Please draw the stator sheet for an eight-pole servo motor that turns at 3000 rpm. All positions are from the shaft axis.

The rotor inside is 52 mm across. Twelve coils sit one to a tooth, 75 turns of 0.475 mm wire each, wound in place through the slot mouths. At its peak a tooth carries 0.6 mWb over a 54 mm stack. The sheets are also the motor's outer wall between two castings 96 mm square, and they shed the heat to still air.

Four M5 tie screws pass on a 94 circle from 29.5°. Four M6 mounting screws lie in front of the stack on a 100 circle at 45°, and a key must reach them from behind. A pair of brake leads in a 4.5 mm sleeve passes 42 above the axis, and a 4.5 mm earthing pin 42 below it. Each motor takes 96 sheets, so we need 1.92 million a year. Six round sheets at each end, with the same teeth, make up the rest of the stack.

At 3000 rpm eight poles give 200 Hz, so the iron is thin electrical steel: 0.5 mm M400-50A. Nearly two million sheets a year justify a progressive die. A coat of bonding varnish insulates each sheet and, once baked, glues the stack into a closed wall.

The 53 mm bore leaves a 0.5 mm gap to the rotor. Teeth are 7 mm wide with parallel sides: 0.6 mWb / (7 x 54 mm²) = 1.6 T, high but usable. Slots end 37 mm from the axis, and their 2.6 mm mouths let the wire in.

The outline follows the castings, so the cut edges shed their heat to the air through nothing but paint. A groove of 6 mm radius runs down each corner, centred on the mounting screw, for the key. It still leaves 7 mm of iron behind the slot there, twice what half a tooth's flux needs at the tooth's density.

Tie screws get 5.5 mm holes. There are four 4.5 mm channels, each behind a tooth; the top one takes the leads and the bottom one the pin.

The model, in build123d:

```python
"""Stator lamination."""

import functools
import math
from build123d import *

SHAFT_HEIGHT = 48
CLEARANCE = {2.5: 2.9, 3: 3.4, 4: 4.5, 5: 5.5}
FLANGE_FLAT = 30
FLANGE_CORNER_D = 120
FLANGE_CORNER_R = 6
MOUNT_PCD = 100
CASE_PCD = 94
CASE_ANGLE = 60.5
SHEET = 0.5
BORE_D = 53
TEETH = 12
TOOTH_W = 7
SLOT_MOUTH, SLOT_NECK, SLOT_SHOULDER, SLOT_FLOOR, SLOT_CORNER = 2.6, 27.5, 28.6, 37, 0.9
CORNER_GROOVE_R, SHOULDER_R = 6, 4  # a key reaches each mounting screw along a groove
TIE_ANGLE = 90 - CASE_ANGLE
TIE_SCREW = (5, 110)
CHANNEL_D, CHANNEL_R = 4.5, 42  # the top channel passes the brake leads, the bottom one takes the earth pin


def polar(radius, angle):
    return radius * math.cos(math.radians(angle)), radius * math.sin(math.radians(angle))


def square(side):
    return [(x * side / 2, y * side / 2) for x, y in ((1, 1), (-1, 1), (-1, -1), (1, -1))]


def lean(depth, angle):
    return depth * math.tan(math.radians(angle))


@functools.cache
def flange_outline():
    """A square whose sides bow in toward blunt corners."""
    corner = polar(FLANGE_CORNER_D / 2, 45)[0]
    with BuildSketch() as outline:
        with BuildLine():
            side = [Line((-FLANGE_FLAT / 2, SHAFT_HEIGHT), (FLANGE_FLAT / 2, SHAFT_HEIGHT)),
                    *(TangentArc((way * FLANGE_FLAT / 2, SHAFT_HEIGHT), (way * corner, corner), tangent=(way, 0)) for way in (1, -1))]
            for turn in (90, 180, 270):
                add([edge.rotate(Axis.Z, turn) for edge in side])
        make_face()
        fillet([v for v in outline.vertices() if abs(v.X) > FLANGE_FLAT < abs(v.Y)], FLANGE_CORNER_R)
    return outline.sketch


@functools.cache
def body_outline():
    """The flange's outline with a groove along each corner."""
    groove = polar(MOUNT_PCD / 2, 45)[0] - CORNER_GROOVE_R
    with BuildSketch() as outline:
        add(flange_outline())
        with Locations(*square(2 * groove + SHAFT_HEIGHT)):
            RectangleRounded(SHAFT_HEIGHT, SHAFT_HEIGHT, CORNER_GROOVE_R, mode=Mode.SUBTRACT)
        fillet(outline.vertices().sort_by_distance((0, 0, 0))[-8:], SHOULDER_R)
    return outline.sketch


def slot_half_width(u):
    """Half the width of a slot between parallel-sided teeth, u from the axis."""
    half = 180 / TEETH
    return lean(u, half) - TOOTH_W / 2 / math.cos(math.radians(half))


def slot_wall():
    """One wall of the slot on +X, from its neck to its floor."""
    return [(SLOT_NECK, SLOT_MOUTH / 2), (SLOT_SHOULDER, slot_half_width(SLOT_SHOULDER)), (SLOT_FLOOR, slot_half_width(SLOT_FLOOR))]


@functools.cache
def slot_outline():
    wall = [(BORE_D / 2 - 1, SLOT_MOUTH / 2), *slot_wall()]
    with BuildSketch() as slot:
        Polygon(*[(u, -v) for u, v in wall], *wall[::-1], align=None)
        fillet([v for v in slot.vertices() if v.X > SLOT_NECK + 0.5], SLOT_CORNER)
    return slot.sketch


outline = body_outline()

with BuildPart() as sheet:
    with BuildSketch():
        add(outline)
        Circle(BORE_D / 2, mode=Mode.SUBTRACT)
        with PolarLocations(0, TEETH, 180 / TEETH):
            add(slot_outline(), mode=Mode.SUBTRACT)
        with PolarLocations(CHANNEL_R, 4):
            Circle(CHANNEL_D / 2, mode=Mode.SUBTRACT)
        with PolarLocations(CASE_PCD / 2, 4, TIE_ANGLE):
            Circle(CLEARANCE[TIE_SCREW[0]] / 2, mode=Mode.SUBTRACT)
    extrude(amount=SHEET)

result = sheet.part
```
